While a breaker's springs are charged, a ratchet wheel pushes a pawl, and this part passes that push to the camshaft. Angles are from the pawl's pivot about the camshaft, positive in the charging direction.
- Camshaft: 20 mm, may be cross-drilled, takes 41 N m.
- Room along it: 9.2 mm, from a bearing's shim to the ratchet wheel. The part also keeps the bearing's inner ring, 35 mm across, in place.
- Pawl stud: 8 mm seat, 32.5 mm from the axis. It carries 41 N m/22.2 mm = 1.85 kN, 3 mm outside the part's face.
- Pawl's stop pin: 4 mm, at radius 28.2, +37.5°.
- Pawl spring: coiled round a 4 mm pin at radius 36, −54°; its fixed leg ends at radius 29, −67°.
- A fixed pin stands in the part's plane, 41.5 mm from the axis at its nearest.
- 20,000 charges; 1,500 parts a year.

Everything here hangs on one plate in a 9.2 mm gap, so the carrier is a 9 mm lever with no raised hub. It is laser-cut from 42CrMo4. It is then faced, bored and drilled for its pins in one set-up, which keeps the pawl's pivot parallel to the camshaft.

- The round part about the shaft is 36 mm across, so it covers the bearing's 35 mm inner ring.
- The pivot's eye has a radius of 8.5 mm. That leaves 4.5 mm of steel round the stud and reaches 41 mm from the axis, 0.5 mm inside the fixed pin.
- A 6 mm cross hole takes a spring pin through the shaft, which carries 41 N m/20 mm = 2.05 kN on each side. The hole runs at right angles to the pivot's direction, clear of the stud.
- The two 4 mm pins are pressed into slightly tight holes, and a blind 1.2 mm hole holds the spring's leg.

The part in FreeCAD (millimetres):

```python
"""Pawl carrier. z runs along the camshaft's axis from the mechanism's middle, so the face on the bearing's shim is at z = 40.4. The pawl's pivot lies toward x."""

import math
import FreeCAD as App
import Part
from FreeCAD import Vector

ORIGIN = (0, 0)


def polar(centre, radius, angle):
    return (centre[0] + radius * math.cos(math.radians(angle)), centre[1] + radius * math.sin(math.radians(angle)))


def heading(start, end):
    return math.degrees(math.atan2(end[1] - start[1], end[0] - start[0]))


def acos(ratio):
    return math.degrees(math.acos(ratio))


def swung(point, centre, angle):
    return polar(centre, math.dist(centre, point), heading(centre, point) + angle)


def seen_from(centre, point, angle=0):
    """A place in the coordinates of a piece that sits on centre, turned by angle."""
    return polar(ORIGIN, math.dist(centre, point), heading(centre, point) - angle)


END_PLAY = 0.2
DOWEL_SEAT = 0.02
LARGE_PIN = 6
LEG_HOLE = 1.2
CAM = (80, 192)
ANCHOR = (144, 36)
CAMSHAFT = 20
HOUSING_X = (25, 38)
BACKSTOP_WIDE = 15
BACKSTOP_SHIM = 0.3
COLLAR_X = (HOUSING_X[0] - END_PLAY, HOUSING_X[0] - END_PLAY + BACKSTOP_WIDE + 2 * BACKSTOP_SHIM)
OVER_CENTRE = 10
DISCHARGED = heading(CAM, ANCHOR) + 360
CHARGED = DISCHARGED - 180 + OVER_CENTRE
CARRIER_X, CARRIER_HUB, CARRIER_PIN_AT = (COLLAR_X[1], COLLAR_X[1] + 9), 36, 90
PAWL_R = 32.5
PAWL_SEAT = 8
PAWL_DOWEL = 4
PAWL_TAIL = -4
PAWL_HUMP, PAWL_LIFT = 30, 13  # degrees: at full charge the pivot is 30 short of the fixed pin, which lifts the pawl off the ratchet; the stop pin ends that lift at 13
LIFTER_AT = -20
CARRIER_AT = LIFTER_AT - CHARGED - PAWL_HUMP
PAWL = polar(CAM, PAWL_R, CARRIER_AT)
PAWL_STOP = swung((PAWL[0] + PAWL_TAIL - PAWL_DOWEL / 2, PAWL[1] + 19), PAWL, CARRIER_AT + PAWL_LIFT)
PAWL_SPRING, PAWL_SPRING_HOLE = polar(CAM, 36, CARRIER_AT - 54), polar(CAM, 29, CARRIER_AT - 67)


def lever_face(z, *eyes):
    """A face wrapped round eyes (centre, radius), listed anticlockwise."""
    normals = [heading(a, b) - acos((ra - rb) / math.dist(a, b)) for (a, ra), (b, rb) in zip(eyes, eyes[1:] + eyes[:1])]
    edges = []
    for k, eye in enumerate(eyes):
        start, end = normals[k - 1], normals[k]
        a, b, c = (Vector(*polar(*eye, angle), z) for angle in (start, start + (end - start) % 360 / 2, end))
        edges.append(Part.Arc(a, b, c).toShape())
        edges.append(Part.LineSegment(c, Vector(*polar(*eyes[(k + 1) % len(eyes)], end), z)).toShape())
    return Part.Face(Part.Wire(edges))


def cross_hole(d, z, angle=0):
    way = Vector(*polar(ORIGIN, 1, angle), 0)
    return Part.makeCylinder(d / 2, 800, Vector(0, 0, z) - way * 400, way)


pivot, stop, post, hole = (seen_from(CAM, p, CARRIER_AT) for p in (PAWL, PAWL_STOP, PAWL_SPRING, PAWL_SPRING_HOLE))
bottom, top = CARRIER_X
carrier = lever_face(bottom, (ORIGIN, CARRIER_HUB / 2), (hole, 4), (post, 5), (pivot, 8.5), (stop, 5)).extrude(Vector(0, 0, top - bottom))

for d, *places in ((CAMSHAFT, ORIGIN), (PAWL_SEAT, pivot), (PAWL_DOWEL - DOWEL_SEAT, post, stop)):
    for place in places:
        carrier = carrier.cut(Part.makeCylinder(d / 2, top - bottom + 2, Vector(*place, bottom - 1)))

# spring leg hole, with the drill's point at its floor
down = Vector(0, 0, -1)
leg_hole = Part.makeCylinder(LEG_HOLE / 2, 4, Vector(*hole, top), down)
drill_point = Part.makeCone(LEG_HOLE / 2, 0, LEG_HOLE / 2 * math.tan(math.radians(20)), Vector(*hole, top - 4), down)
carrier = carrier.cut(leg_hole.fuse(drill_point))

carrier = carrier.cut(cross_hole(LARGE_PIN, sum(CARRIER_X) / 2, CARRIER_PIN_AT))

result = carrier
Part.show(result)
```
